A robot's camera column tilts ±30° about a fixed 25 mm shaft and needs a weatherproof cover in two halves; this is the left one, 50 a year. Measure from the tilt axis and the middle plane. An aluminium core inside offers M3 threads: on its rear face, 60 mm back, 15 mm out and 14 mm up; and on its front face, 22 mm forward, 13 mm out and 72 mm up. Cables coil round the shaft to a 35 mm radius, out to 82 mm. A fixed strut begins 120 mm out. A 25 x 37 x 7 mm seal runs on the shaft. Above, the turning head passes 155 mm up, and a rubber ring of 35 mm on the pan axis must be gripped. In front, a 70 x 143 mm plate with a stop button, centred 77.5 mm up, screws on at 29.5 mm out, 12 and 143 mm up. Visitors push with 100 N.

A round-bottomed box that grows into a barrel, with bosses inside, is a moulder's shape, but 50 a year won't pay for a mould. I have it printed in PA12 powder with 2.5 mm walls, which thin to 1.5 mm along the rounded outer edges, as the corner inside is left sharp. It is then smoothed and painted.

The cable coil sets the barrel: 35 mm plus 1.5 mm of air and the wall gives 78 mm across. It narrows to a 52 mm neck, which seats the shaft seal and ends 119 mm out, 1 mm from the strut.

Along the seam a 1.2 mm lip reaches 3 mm into the other half, so rain finds no straight way in. The hole in the top is 0.6 mm smaller than the rubber ring and closes on it. A 3 mm hole at the lowest part of the column drains what still gets in.

Two M3 screws hold the shell to the core, one through a rear boss and one through an inner tab reached by the front opening. The plate's two screws get threaded inserts.

The part in CadQuery (millimetres):

```python
"""Left column shell."""

import cadquery as cq

CLEAR = {3: 3.4, 4: 4.5, 5: 5.5, 6: 6.6, 8: 9, 10: 11}
RUBBER_PRESS = 0.3
COLUMN_R, COLUMN_Y, COLUMN_H, COLUMN_WALL, COLUMN_EDGE = 65, 40, 153, 2.5, 5
BARREL_D, BARREL_Y, NECK_D, NECK_Y = 78, 108, 52, 119
FACE_Z = 77.5
FACE_SCREWS = (59, 131)
SPINE = (-22, 14)
SHELL_REAR_SCREW = (15, 14)
SHELL_TAB_SCREW = (13, 72)

FACE_HOLES = [(-FACE_SCREWS[0] / 2, FACE_Z + k * FACE_SCREWS[1] / 2) for k in (-1, 1)]
COLUMN_LAP = 3
V_RING_D = 35
CORE_REAR = COLUMN_R - COLUMN_WALL - 2.5


def column(inset, start, end):
    r = COLUMN_R - inset
    return (
        cq.Workplane("XZ")
        .workplane(offset=start)
        .moveTo(-r, 0)
        .threePointArc((0, -r), (r, 0))
        .lineTo(r, COLUMN_H - inset)
        .lineTo(-r, COLUMN_H - inset)
        .close()
        .extrude(end - start)
    )


def pegs(x, places, d, depth):
    """Cylinders along X from x, at places (y, z)."""
    return cq.Workplane("YZ", origin=(x, 0, 0)).pushPoints(places).circle(d / 2).extrude(depth)


wall, barrel, seam = COLUMN_WALL, BARREL_D / 2, 0.1

barrel_outside = (
    cq.Workplane("XY")
    .moveTo(0, -COLUMN_Y)
    .lineTo(barrel + 3, -COLUMN_Y)
    .lineTo(barrel, -COLUMN_Y - 3)
    .lineTo(barrel, -BARREL_Y + 9)
    .tangentArcPoint((barrel - 9, -BARREL_Y), relative=False)
    .lineTo(NECK_D / 2 + 2, -BARREL_Y)
    .tangentArcPoint((NECK_D / 2, -BARREL_Y - 2), relative=False)
    .lineTo(NECK_D / 2, -NECK_Y)
    .lineTo(0, -NECK_Y)
    .close()
    .revolve(360, (0, 0, 0), (0, 1, 0))
)
barrel_inside = (
    cq.Workplane("XY")
    .lineTo(barrel - wall, 0)
    .lineTo(barrel - wall, -BARREL_Y + 9)
    .tangentArcPoint((barrel - 9, -BARREL_Y + wall), relative=False)
    .lineTo(16, -BARREL_Y + wall)
    .lineTo(16, -NECK_Y + 7)
    .lineTo(18.5, -NECK_Y + 7)  # seat of the 25 x 37 x 7 seal
    .lineTo(18.5, -NECK_Y)
    .lineTo(0, -NECK_Y)
    .close()
    .revolve(360, (0, 0, 0), (0, 1, 0))
)
lip = column(wall / 2 + 0.05, -COLUMN_LAP, seam).cut(column(wall, -COLUMN_LAP, seam))
face_opening = (
    cq.Workplane("YZ", origin=(-COLUMN_R, 0, FACE_Z))
    .rect(50, FACE_SCREWS[1] - 14)
    .extrude(wall)
    .edges("|X")
    .fillet(6)
)
v_ring_hole = (
    cq.Workplane("XY", origin=(0, 0, COLUMN_H))
    .circle(V_RING_D / 2 - RUBBER_PRESS)
    .extrude(-wall)
)
drain = cq.Workplane("XY", origin=(0, -10, -COLUMN_R)).circle(1.5).extrude(wall + 1)
tab = cq.Workplane("XY", origin=(SPINE[0] - 4, -COLUMN_Y + 1, SHELL_TAB_SCREW[1] - 9)).box(
    4, COLUMN_Y - 8, 18, centered=False
)
rear_screw = [(-SHELL_REAR_SCREW[0], SHELL_REAR_SCREW[1])]
tab_screw = [(-SHELL_TAB_SCREW[0], SHELL_TAB_SCREW[1])]

result = (
    column(0, seam, COLUMN_Y)
    .faces("<Y")
    .edges("not >Z")
    .fillet(COLUMN_EDGE)
    .union(barrel_outside)
    .cut(column(wall, 0, COLUMN_Y - wall))
    .cut(barrel_inside)
    .union(lip)
    .cut(face_opening)
    .cut(v_ring_hole)  # closes on the V-ring's body
    .cut(drain)
    .union(pegs(-COLUMN_R, FACE_HOLES, 9, 8))
    .cut(pegs(-COLUMN_R, FACE_HOLES, 4, 8))
    .union(pegs(COLUMN_R, rear_screw, 10, CORE_REAR - COLUMN_R))
    .union(tab)  # tab to the core
    .cut(pegs(COLUMN_R, rear_screw, CLEAR[3], -5))
    .cut(pegs(SPINE[0] - 4, tab_screw, CLEAR[3], 5))
)
```
